In a fixture for welding chair frames, a toggle clamp presses the chair's cross stay down. This part carries the clamp and supports the stay under the clamp's spindle.

- It lies on a steel tongue 48 mm wide and 10 mm thick, with four M5 threads on a 22 mm square. The tongue ends 24 mm beyond the middle of that square.
- The clamp's foot is 34 mm square, with holes on the same 22 mm square, and stands directly above.
- The spindle comes down 42 mm from the middle of the square, beyond the tongue's end. It closes on a 20 mm tube lying level with the clamp's foot.
- The stay's underside is 15 mm above the tongue.
- Clamping force 1 kN. Spatter falls on it, and the operator lays parts on it all day.
- 400 a year.

Clamp foot and stay sit at the same level, so one flat plate can carry both. It is 15 mm thick, as the stay's height asks, and laser cut from S235.

It is 48 mm wide like the tongue, and 80 mm long: 24 mm behind the middle of the screws and 56 mm in front. The tube lies across the plate, whose width supports it for 24 mm on both sides of the point where it is pressed. The front end runs 14 mm past the spindle, which is 4 mm past the tube's side.

The spindle acts 18 mm beyond the tongue. That bends the plate with 1,000 x 18 = 18 N m, and over 48 x 15² / 6 = 1,800 mm³ the stress is 10 MPa.

Four 5.5 mm clearance holes let the clamp's own screws pass through into the tongue, so riser and clamp share one set of screws. Zinc plating resists rust.

The laser leaves sharp edges and a burr on the plate, where the operator's hands pass all day. So the plate, which at 0.44 kg is small enough for it, is tumbled before it is plated, until every edge is broken by at least 0.3 mm.

The part in CadQuery (millimetres):

```python
"""Clamp riser."""

import cadquery as cq

CLEAR = {3: 3.4, 4: 4.5, 5: 5.5, 6: 6.6, 8: 9, 10: 11, 12: 13.5, 16: 18}

CLAMP_HOLES, CLAMP_REACH = [(u, v) for u in (-11, 11) for v in (-11, 11)], 42  # of a toggle clamp: its screws, and how far its spindle stands from their middle, here along +y
RISER_T = 15


def make_clamp_riser():
    """Carries a clamp, and under its spindle the chair's cross stay."""
    return (
        cq.Workplane("XY", origin=(0, -24, 0))
        .box(48, 24 + CLAMP_REACH + 14, RISER_T, centered=(True, False, False))
        .edges("|Z")
        .fillet(2)
        .faces(">Z")
        .workplane(origin=(0, 0, RISER_T))
        .pushPoints(CLAMP_HOLES)
        .hole(CLEAR[5])
    )  # tumbled before plating: every edge broken by 0.3 or more, which is not drawn


result = make_clamp_riser()
```
